Just above the ankle, a padded cuff ties the wearer's shin to the leg of a walking exoskeleton. This bracket holds the cuff on the leg's round steel rod, a tube 17.94 mm across with a 12 mm bore, and must slide along it and turn on it when the cuff is being fitted. With the rod's axis as datum, the cuff's flat seat lies 42 mm inboard and has two M4 screws, 14 mm apart, square to the rod. The shin's centre is about 97 mm from the rod. The knee's peak torque of 110 N·m, 325 mm higher up, can push the cuff fore or aft with 340 N. Yearly need: 100, used indoors and wiped with disinfectant.

The cuff's push acts 97 mm from the rod, so 340 N tries to turn the bracket with 33 N·m. It also has to move freely when slack. A split clamp does both: an 18 mm bore, a 1.6 mm slit to one side and one M5 screw 17 mm from the rod's centre. At 10 kN of preload, levered about the far wall, I expect some 50 N·m of grip. That is an estimate and wants a test.

I mill it from 7075-T6 plate, 14 mm thick along the rod, as one profile. Slit, bore and threads follow. The commoner 6061 is too soft for this clamp. The wall over the rod is only 4 mm thick, and its middle lies 11 mm from the rod's centre, so the screw pulls it with 10 × 17 / 11 = 15.5 kN. On 4 × 14 mm that makes 276 MPa, just where 6061-T6 yields: the wall would have no reserve and might stretch as the screw is tightened. 7075-T6 yields near 500 MPa, 1.8 times what the wall bears. It withstands disinfectant less well than 6061, so the bracket is anodised.

From the clamp a neck 16 mm wide leads to a foot 26 mm wide, which gives the cuff a broad seat and holds two M4 threads 9 mm deep. In the neck, 75 mm from the load, 25.5 N·m on a 14 × 16 mm section makes 43 MPa, which 7075 bears easily. The screw's head is sunk, so it does not catch on clothing.

The model, in CadQuery:

```python
"""Low cuff clamp."""

import cadquery as cq

SHANK_Z = -20
PITCH = {2.5: 0.45, 3: 0.5, 4: 0.7, 5: 0.8, 6: 1, 8: 1.25, 18: 1.5}
CLEAR = {2.5: 2.9, 3: 3.4, 4: 4.5, 5: 5.5, 6: 6.6, 8: 9}
SLIT = 1.6
SHANK_ROD_D = 18
LOW_CLAMP_T = 14  # plate of 7075-T6: the screw pulls the wall over the rod with 276 MPa, where 6061-T6 yields
LOW_CUFF_Z = -62
LOW_SCREW_Y = 7
LOW_CLAMP_Y = -17


def tap(body, d, depth):
    """A blind thread, with the tap drill's run-out under it."""
    return body.cboreHole(round(d - PITCH[d] + 0.01, 1), d, depth, depth=depth + 3 * PITCH[d])


def make_low_cuff_clamp():
    reach, half = LOW_CUFF_Z - SHANK_Z, LOW_CLAMP_T / 2

    # (y, z, corner radius)
    outline = [
        (14, 13, 11),
        (LOW_CLAMP_Y - 6, 13, 2),
        (LOW_CLAMP_Y - 6, -11, 3),
        (-8, -18, 5),
        (-8, -26, 8),
        (-13, -32, 4),
        (-13, reach, 0),
        (13, reach, 0),
        (13, -32, 4),
        (8, -26, 8),
        (8, -18, 8),
        (14, -9, 8),
    ]
    side = cq.Workplane("YZ", origin=(-half, 0, 0))
    clamp = side.polyline([(y, z) for y, z, _ in outline]).close().extrude(LOW_CLAMP_T)
    for y, z, radius in outline:
        if radius:
            clamp = clamp.edges(cq.selectors.NearestToPointSelector((0, y, z))).fillet(radius)

    # shank rod bore and the slit that lets it close
    bore = cq.Workplane("YZ", origin=(-half, 0, 0)).circle(SHANK_ROD_D / 2).extrude(LOW_CLAMP_T)
    slit = (
        cq.Workplane("XY")
        .box(LOW_CLAMP_T, 6 - LOW_CLAMP_Y, SLIT, centered=(True, False, True))
        .translate((0, LOW_CLAMP_Y - 6, 0))
    )
    clamp = clamp.cut(bore).cut(slit)

    # clamp screw: clearance and head above the slit, thread below it
    clamp = (
        clamp.faces(">Z")
        .workplane(origin=(0, LOW_CLAMP_Y, 13))
        .cboreHole(CLEAR[5], 9, 5, depth=13)
    )
    clamp = clamp.cut(cq.Workplane("XY", origin=(0, LOW_CLAMP_Y, 0)).circle(5 / 2).extrude(-17))

    # cuff screws
    foot = (
        clamp.faces("<Z")
        .workplane(origin=(0, 0, reach))
        .pushPoints([(0, -LOW_SCREW_Y), (0, LOW_SCREW_Y)])
    )
    return tap(foot, 4, 9)


result = make_low_cuff_clamp()
```
